Six square tubes carry the rotors of a toy aircraft, and their inner ends try to lift out of the hub. We need one piece that holds all six down.

Take the hub's axis and the ground as datum. The tubes are 4 mm wide, lie every 60°, start at radius 18 and have their tops at height 41.5. Each lies between two ribs 4.1 mm apart that rise to 47.2. Beside each tube, at radius 19.3 and 4.3 mm to its left looking outward, a boss of the same height takes a 1.7 x 8 mm screw with a head 1.4 mm high.

A circuit board lies above, its underside at 52. Its soldered pins come down to 50.1 at radius 21, in rows of three, 2.5 mm apart, midway between the tubes.

A 3 N push at a rotor, radius 272, levers over the hub's rim at radius 41 and lifts the inner end with about 32 N. We build 50,000 aircraft a year, with one of these in each.

One ring does the work of six small clamps and goes on in one move. It is moulded in ABS, 2.6 mm thick, from radius 16.7 to 20.3, with a round lug at each screw.

Six pads, 1.8 mm thick, reach 5.8 mm down between the ribs onto the tubes. The ring's underside is at 47.3, which is 0.1 mm above the bosses, so the screws load the pads before the ring can sit down.

Each screw stands 4.3 mm beside its pad. At most that bends the ring with 32 x 4.3 = 138 N mm; on a 3.6 x 2.6 mm section this is about 34 MPa, under ABS's yield near 40 but with little to spare.

The screw heads end at 51.3, 0.7 mm below the board, and the ring stays inside the soldered pins. Its lugs reach out to radius 22.4, but pass about 1 mm to the side of the nearest pin.

The part in CadQuery (millimetres):

```python
"""Hub clamp. A ring over the ribs, whose six pads reach down between them onto the booms' inner ends."""

import math
import cadquery as cq

ARMS = 6
ARM_STEP = 360 / ARMS
DRAFT = 0.7
BOOM = 4
BOOM_Z = 39.5
BOOM_TOP = BOOM_Z + BOOM / 2
CLEAR = 1.9
LEAD_IN = 0.3
HUB_RIB_TOP = 47.2
CLAMP_IN, CLAMP_OUT, CLAMP_T = 16.7, 20.3, 2.6  # the ring that holds the booms' inner ends down
CLAMP_R, CLAMP_PAD, CLAMP_ASIDE, CLAMP_LUG = 19.3, 1.8, 4.3, 2.6  # its pads, and the screw beside each
HUB_DRAW = 0.1  # the bosses end so far below the ring, so that the screws draw it onto the booms
CLAMP_Z = HUB_RIB_TOP + HUB_DRAW


def polar(radius, angle, aside=0):
    """The point at that radius and angle, moved aside to the left."""
    c, s = math.cos(math.radians(angle)), math.sin(math.radians(angle))
    return radius * c - aside * s, radius * s + aside * c


def level(z):
    return cq.Workplane("XY", origin=(0, 0, z))


CLAMP_SCREWS = [polar(CLAMP_R, k * ARM_STEP, CLAMP_ASIDE) for k in range(ARMS)]

lean = CLAMP_T * math.tan(math.radians(2 * DRAFT))
ring = (
    cq.Workplane("XZ", origin=(0, 0, CLAMP_Z))
    .polyline([(CLAMP_IN, 0), (CLAMP_OUT, 0), (CLAMP_OUT - lean, CLAMP_T), (CLAMP_IN + lean, CLAMP_T)])
    .close()
    .revolve(360, (0, 0, 0), (0, 1, 0))
)
lugs = level(CLAMP_Z).pushPoints(CLAMP_SCREWS).circle(CLAMP_LUG).extrude(CLAMP_T, taper=2 * DRAFT)
pads = (
    level(CLAMP_Z)
    .polarArray(CLAMP_R - 0.1, 0, 360, ARMS)
    .rect(CLAMP_PAD, BOOM)
    .extrude(BOOM_TOP - CLAMP_Z, taper=DRAFT)
)

clamp = (
    ring.union(lugs)
    .union(pads)
    .faces("<Z")
    .edges()
    .filter(lambda edge: edge.Length() < CLAMP_PAD)
    .chamfer(LEAD_IN)
    .copyWorkplane(level(CLAMP_Z + CLAMP_T))
    .pushPoints(CLAMP_SCREWS)
    .hole(CLEAR)
)

result = clamp
```
